Behind the front cover of an indoor robot, one bracket carries the charging contacts and the low sensors; 600 a year. From the floor point under the robot's centre, it stands on a base plate with its top at z 39 and M4 threads at (222, ±60), and its front face at x 237 backs an insulating block of 80 × 70 mm centred at z 142.5. The block's two bars, at z 122 and 163, are each pressed rearward with 20 N by the dock and carry 29 V on 5.7 mm screw heads at y ±24 and on terminals near y 2, all at the block's back; a 14 mm receiver barrel passes at z 142.5 between M3 screws at y ±20, and two 16 mm transducers at y ±15, z 204, whose case has M3 threads 7 mm above and below.

The dock's push bends the bracket about its foot: 20 × (123 + 82) mm = 4.1 N m. An angle of 2 mm steel, 144 mm wide, sees 4,100/96 = 43 MPa there, and its upright gives about 0.9 mm at the upper contact. Aluminium of the same thickness would give three times as much, and the contacts have to stay at their place.

The live parts decide the holes. Each screw head and terminal sits in a 14.5 mm hole, which leaves more than 4 mm of air round a head. The receiver's barrel passes a hole of the same size. The block is held only by the two screws beside the receiver, which are not live.

The transducers get 16.5 mm holes. The bracket is laser-cut, bent once and zinc-plated, and two M4 screws in its foot free it with all that it carries.

CAD program (FreeCAD, mm):

```python
"""Front sensor bracket."""

import math
import FreeCAD as App
import Part
from FreeCAD import Vector

SONAR_Z, SONAR_PITCH, SONAR_D = 204, 30, 16
STRIP_Z = (122, 163)
STRIP_SCREW = 24
DOCK_EYE_Z = sum(STRIP_Z) / 2
BASE_Z, BASE_T = 34, 5
BASE_TOP = BASE_Z + BASE_T
SENSOR_X, SENSOR_FEET = 237, [(222, -60), (222, 60)]


def bent(path, t, r, half_width):
    """A strip folded up at a right angle: path is the (x, z) corners of its outer face, r its inside radius."""
    (x0, z0), (x1, _), (_, z1) = path
    y = -half_width
    cx, cz = x1 - r - t, z0 + r + t
    k = math.sqrt(0.5)
    outer = Part.Arc(Vector(cx, y, z0), Vector(cx + (r + t) * k, y, cz - (r + t) * k), Vector(x1, y, cz))
    inner = Part.Arc(Vector(x1 - t, y, cz), Vector(cx + r * k, y, cz - r * k), Vector(cx, y, z0 + t))
    section = Part.Wire([
        Part.LineSegment(Vector(x0, y, z0), Vector(cx, y, z0)).toShape(),
        outer.toShape(),
        Part.LineSegment(Vector(x1, y, cz), Vector(x1, y, z1)).toShape(),
        Part.LineSegment(Vector(x1, y, z1), Vector(x1 - t, y, z1)).toShape(),
        Part.LineSegment(Vector(x1 - t, y, z1), Vector(x1 - t, y, cz)).toShape(),
        inner.toShape(),
        Part.LineSegment(Vector(cx, y, z0 + t), Vector(x0, y, z0 + t)).toShape(),
        Part.LineSegment(Vector(x0, y, z0 + t), Vector(x0, y, z0)).toShape(),
    ])
    return Part.Face(section).extrude(Vector(0, 2 * half_width, 0))


def drill(piece, spots, d, depth, plane):
    """Holes through a piece, square to a plane, to a depth on both sides of it."""
    way = plane.Rotation.multVec(Vector(0, 0, 1))
    return piece.cut([Part.makeCylinder(d / 2, 2 * depth, plane.multVec(Vector(u, v, -depth)), way) for u, v in spots])


def shifted(spots, *origins):
    return [(x + u, y + v) for x, y in origins for u, v in spots]


def grid(xs, ys):
    return [(x, y) for x in xs for y in ys]


BASE_PLANE = App.Placement(Vector(0, 0, BASE_TOP), App.Rotation())
END_PLANE = App.Placement(Vector(SENSOR_X, 0, 0), App.Rotation(Vector(1, 1, 1), 120))  # u along y, v along z
SENSOR_T = 2
SENSOR_PATH = [(SENSOR_X - 25, BASE_TOP), (SENSOR_X, BASE_TOP), (SENSOR_X, 218)]
SONAR_SCREWS = [(0, -7), (0, 7)]
EYE_SCREWS = [(-20, DOCK_EYE_Z), (20, DOCK_EYE_Z)]
STRIP_SCREWS, STRIP_LUGS = grid((-STRIP_SCREW, STRIP_SCREW), STRIP_Z), grid((0,), STRIP_Z)
LUG_HOLES, LIVE_HOLE = shifted(STRIP_LUGS, (2, 0)), 14.5  # each terminal lies on its strip itself, metal on metal


def sensor_bracket(half_width, sonars):
    bracket = bent(SENSOR_PATH, SENSOR_T, 1.5 * SENSOR_T, half_width)
    bracket = drill(bracket, SENSOR_FEET, 4.5, 3, BASE_PLANE)
    places = [(y, SONAR_Z) for y in sonars]
    bracket = drill(bracket, shifted([(-SONAR_PITCH / 2, 0), (SONAR_PITCH / 2, 0)], *places), SONAR_D + 0.5, 3, END_PLANE)
    return drill(bracket, shifted(SONAR_SCREWS, *places), 3.4, 3, END_PLANE)


bracket = sensor_bracket(72, (0,))
bracket = drill(bracket, STRIP_SCREWS + LUG_HOLES + [(0, DOCK_EYE_Z)], LIVE_HOLE, 3, END_PLANE)  # the live screws stay clear of the steel
bracket = drill(bracket, EYE_SCREWS, 3.4, 3, END_PLANE)

result = bracket
Part.show(result)
```
